The last gear in a cleaning robot's disc drive must turn a steel shaft both ways, at up to 70 rpm and with peaks of 2 N m. Heights count from a shoulder on the shaft. Above it the shaft is 10 mm thick with two flats, 6.2 mm apart, up to 11.4 mm; a bush's flange follows at 11.8 mm. An acetal pinion with 11 teeth of module 1, 20 degrees, shifted out by 0.4 mm, runs 29.9 mm from the shaft's axis between -2.4 and 5.6 mm, and the ratio is 48 to 11. The case allows a radius of 25.7 mm and a depth of -3.2 mm, but only -0.9 mm within 8.4 mm of the axis, while above 5.6 mm a wheel on the pinion comes within 11 mm of the axis. It runs in grease; 120,000 a year.

Forty-eight teeth of module 1 give a 48 mm pitch circle and a tip radius of 25 mm, inside the case. PA6 is tough under reversing loads and pairs well with an acetal pinion, since unlike plastics wear each other less. Moulding makes teeth and hub at once.

The teeth are 7.5 mm wide and stay within the pinion's length. Rim and web are about 2 mm thick, with six ribs, so they cool evenly and the gear stays round. Beside the flats the hub is thicker, (14.6 - 6.35) / 2 = 4.1 mm, and sets last: the mould must be gated at the hub and held under pressure until it has set, or the bore's flats will sink. The hub is 14.6 mm across, clear of the wheel above, and 11.6 mm long to use nearly all of the shaft's flats.

Torque presses on half of each flat: 2,000 / 5.2 = 385 N over 3.9 x 11.4 mm, a mean of 9 MPa. The bore widens slightly toward both ends so that the cores can be drawn, which raises the pressure near its middle. Play on the flats is 0.15 mm there, and a chamfer leads the shaft in.

The part in build123d (millimetres):

```python
"""Output gear. z runs up the shaft's axis; the shoulder from which heights count lies at z = 31.4."""

import math
from build123d import *

def sin(a):
    return math.sin(math.radians(a))


def cos(a):
    return math.cos(math.radians(a))


def tan(a):
    return math.tan(math.radians(a))


def polar(r, a):
    return r * cos(a), r * sin(a)


DRAFT = 1.0
MODULE = 1
GEAR_TEETH = 48
BACKLASH = 0.2
WHEEL_BEARING = 28  # direction of the pinion from the shaft's axis, in degrees from +x
GEAR_Z = (29.2, 36.7)
WEB = 1.8
CASE_TOP = 44.2
TOP_BUSH_T = 1
COLLAR_D = 10
COLLAR_FLATS = 6.2
END_PLAY = 0.2
FLATS_PLAY = 0.15
GEAR_SEAT_Z = 31.4
JOURNAL_Z = CASE_TOP - TOP_BUSH_T - 2 * END_PLAY


def prism(outline, z0, z1, taper=DRAFT):
    """An outline raised from z0 to z1, up or down; it narrows by the taper on its way."""
    way = Vector(0, 0, z1 - z0)
    solids = [Solid.extrude(Pos(0, 0, z0) * face, way) for face in outline.faces()]
    if taper:
        root = Plane((0, 0, z0), z_dir=way)
        solids = [s.draft([f for f in s.faces() if f.bounding_box().size.Z > 0.01], root, taper) for s in solids]
    return Part(solids)


def post(at, d, z0, z1, taper=DRAFT):
    """A round boss or core pin of diameter d at z0, narrowing toward z1."""
    high, root = abs(z1 - z0), Plane((*at, z0), z_dir=(0, 0, z1 - z0))
    return Solid.make_cone(d / 2, d / 2 - high * tan(taper), high, root) if taper else Solid.make_cylinder(d / 2, high, root)


def block(x0, x1, y0, y1, z0, z1, taper=0):
    return prism(Pos((x0 + x1) / 2, (y0 + y1) / 2) * Face.make_rect(abs(x1 - x0), abs(y1 - y0)), z0, z1, taper)


def flats_outline(d, across, play):
    with BuildSketch() as outline:
        Circle((d + play) / 2)
        Rectangle(across + play, 2 * d, mode=Mode.INTERSECT)
    return outline.sketch


def flats_socket(d, across, start, end):
    """The seat for a pair of the output shaft's flats, and its lead-in."""
    return [prism(flats_outline(d, across, FLATS_PLAY), start, end, 0), prism(flats_outline(d, across, FLATS_PLAY + 0.6), start, start + math.copysign(0.7, end - start), 30)]


def teeth_outline(module, teeth, thinned, shift=0, helix=0):
    """Involute teeth of 20 degrees, with a tooth on +x."""
    pitch, pressure = module * teeth / 2 / cos(helix), math.degrees(math.atan(tan(20) / cos(helix)))
    base, root, tip = pitch * cos(pressure), pitch + (shift - 1.25) * module, pitch + (shift + 1) * module
    thick = (module * (math.pi / 2 + 2 * shift * tan(20)) - thinned) / cos(helix)
    involute = lambda r: math.degrees(math.sqrt((r / base) ** 2 - 1) - math.acos(base / r)) if r > base else 0
    half = lambda r: math.degrees(thick / 2 / pitch) + involute(pitch) - involute(r)
    step, start = 360 / teeth, max(base, root + 0.3 * module)
    up, down = ([polar(r, side * half(r)) for r in (start, (start + tip) / 2, tip)] for side in (-1, 1))
    across = polar(start, step - half(start))
    tooth = [Edge.make_three_point_arc(*up), Edge.make_line(up[2], down[2]), Edge.make_three_point_arc(*down), Edge.make_three_point_arc(down[0], polar(root, step / 2), across)]  # round roots
    return Face(Wire([edge.rotate(Axis.Z, k * step) for k in range(teeth) for edge in tooth]))


rim, web = MODULE * GEAR_TEETH / 2 - 3.2, GEAR_SEAT_Z + 0.6
with BuildPart() as gear:
    add(prism(Rot(0, 0, WHEEL_BEARING + 180 / GEAR_TEETH) * teeth_outline(MODULE, GEAR_TEETH, BACKLASH / 2) - Face(Wire.make_circle(rim)), *GEAR_Z, 0))
    add([post((0, 0), 2 * rim + 1, web, web + WEB, 0), post((0, 0), COLLAR_D + 4.6, web, JOURNAL_Z + END_PLAY), post((0, 0), COLLAR_D + 4.6, web, GEAR_SEAT_Z)])
    with PolarLocations(0, 6):
        add(block(COLLAR_D / 2 + 1, rim + 0.4, -0.6, 0.6, web + WEB, GEAR_Z[1] - 0.4, DRAFT))
    add(flats_socket(COLLAR_D, COLLAR_FLATS, GEAR_SEAT_Z, GEAR_Z[1]), mode=Mode.SUBTRACT)
    add([prism(flats_outline(COLLAR_D, COLLAR_FLATS, FLATS_PLAY), GEAR_Z[1], z, -0.55) for z in (GEAR_SEAT_Z, CASE_TOP)], mode=Mode.SUBTRACT)  # drawn from both ends

result = gear.part
```
